Under each motor of a six-rotor drone sits a round lamp. This part holds the lamp and also takes the heads of the motor's screws. 300 are needed a year.

Datum: the motor axis and the flat underside of the 56 mm motor pod; x points outboard.

- Four M3 countersunk screws on a 25 mm circle, at 45° to x, pass up through this part and the pod into the motor, which pulls upward with 43 N.
- Lamp board: 38 mm across, 1 mm thick, two M2 screws at y = ±14 mm. It needs a way for its heat.
- Lamp lead: comes down at x = −22, y = 4.4 mm in a bush of 6 mm outside diameter.
- Lens: 55 mm across, with a skirt 51.75 mm in diameter and 4.2 mm long, sealed by an O-ring of 51.5 × 1 mm. It must come off for service without marking it.
- The pod's neck covers the side toward −x.

Screw heads, heat and a sealed lens all meet here, so I turn the part from 6061 bar. It is 56 mm across like the pod, and 7.5 mm high. A plastic cup would creep under the motor screws and hold the lamp's heat.

The floor is 3 mm thick. An M3 countersink takes 1.9 mm of it, and the M2 threads for the board get one and a half diameters. The bore is 52 mm and 4.5 mm deep, so the lens skirt stops 0.3 mm short of the floor and the lens seats on the rim.

The O-ring's groove is 53.5 mm in diameter and 1.6 mm wide. That leaves 0.875 mm for the 1 mm cord, an eighth of squeeze, which both seals and holds the lens. To get it off, a notch 6 mm wide and 0.8 mm high in the rim admits a blade. It lies 45° from the neck, where a hand can reach. Holes and notch follow on the mill.

The model, in OpenSCAD:

```openscad
// Lamp cup, open downward. z points up along the motor axis, and the pod's underside lies at z = 9.

$fn = 192;
eps = 0.01;

CLEAR = 3.4;  // M3
SINK = 2.24;  // ISO 10642 head, in diameters
POD_D = 56;
CUP_Z = 1.5;
CUP_FLOOR = 6;
CUP_BORE = 52;
SEAT_Z = 9;
MOTOR_PCD = 25;  // four M3, the usual seat of a 50 mm motor
LAMP_WIRE = [-22, 4.4];
LAMP_WIRE_D = 6;
O_RING_D = 51.5;
O_RING_CORD = 1;  // squeezed an eighth
GROOVE_Z = CUP_Z + 1.2;
GROOVE_W = 1.6;
CUP_GROOVE_D = O_RING_D + 2 * O_RING_CORD;
// a notch on the inboard side, beside the pod's neck, where a blade lifts the lens off
PRY_W = 6;
PRY_H = 0.8;
PRY_ANGLE = 135;
LAMP_HOLES = 28;
CHAMFER = 0.4;

function polar(r, angle) = [r * cos(angle), r * sin(angle)];

function bolt_circle(d, count, first = 45) =
    [for (k = [0 : count - 1]) polar(d / 2, first + k * 360 / count)];

MOTOR_SCREWS = bolt_circle(MOTOR_PCD, 4);
LAMP_SCREWS = [[0, -LAMP_HOLES / 2], [0, LAMP_HOLES / 2]];

// Holes through the cup's floor
module drilled(places, d) {
    for (p = places)
        translate([p[0], p[1], CUP_FLOOR - eps])
            cylinder(d = d, h = SEAT_Z - CUP_FLOOR + 2 * eps);
}

// Heads sink into the floor from below
module countersunk(places, size) {
    drilled(places, CLEAR);
    for (p = places)
        translate([p[0], p[1], CUP_FLOOR - eps])
            cylinder(r1 = SINK * size / 2 + eps, r2 = size / 2, h = (SINK - 1) * size / 2 + eps);
}

module shell() {
    rotate_extrude()
        polygon([
            [0, CUP_FLOOR],
            [CUP_BORE / 2, CUP_FLOOR],
            [CUP_BORE / 2, GROOVE_Z + GROOVE_W],
            [CUP_GROOVE_D / 2, GROOVE_Z + GROOVE_W],
            [CUP_GROOVE_D / 2, GROOVE_Z],
            [CUP_BORE / 2, GROOVE_Z],
            [CUP_BORE / 2, CUP_Z + CHAMFER],
            [CUP_BORE / 2 + CHAMFER, CUP_Z],
            [POD_D / 2 - CHAMFER, CUP_Z],
            [POD_D / 2, CUP_Z + CHAMFER],
            [POD_D / 2, SEAT_Z - CHAMFER],
            [POD_D / 2 - CHAMFER, SEAT_Z],
            [0, SEAT_Z]
        ]);
}

difference() {
    shell();
    countersunk(MOTOR_SCREWS, 3);
    drilled(LAMP_SCREWS, 2);
    drilled([LAMP_WIRE], LAMP_WIRE_D);
    rotate([0, 0, PRY_ANGLE])
        translate([CUP_BORE / 2 - 1, -PRY_W / 2, CUP_Z - eps])
            cube([POD_D / 2, PRY_W, PRY_H + eps]);
}
```
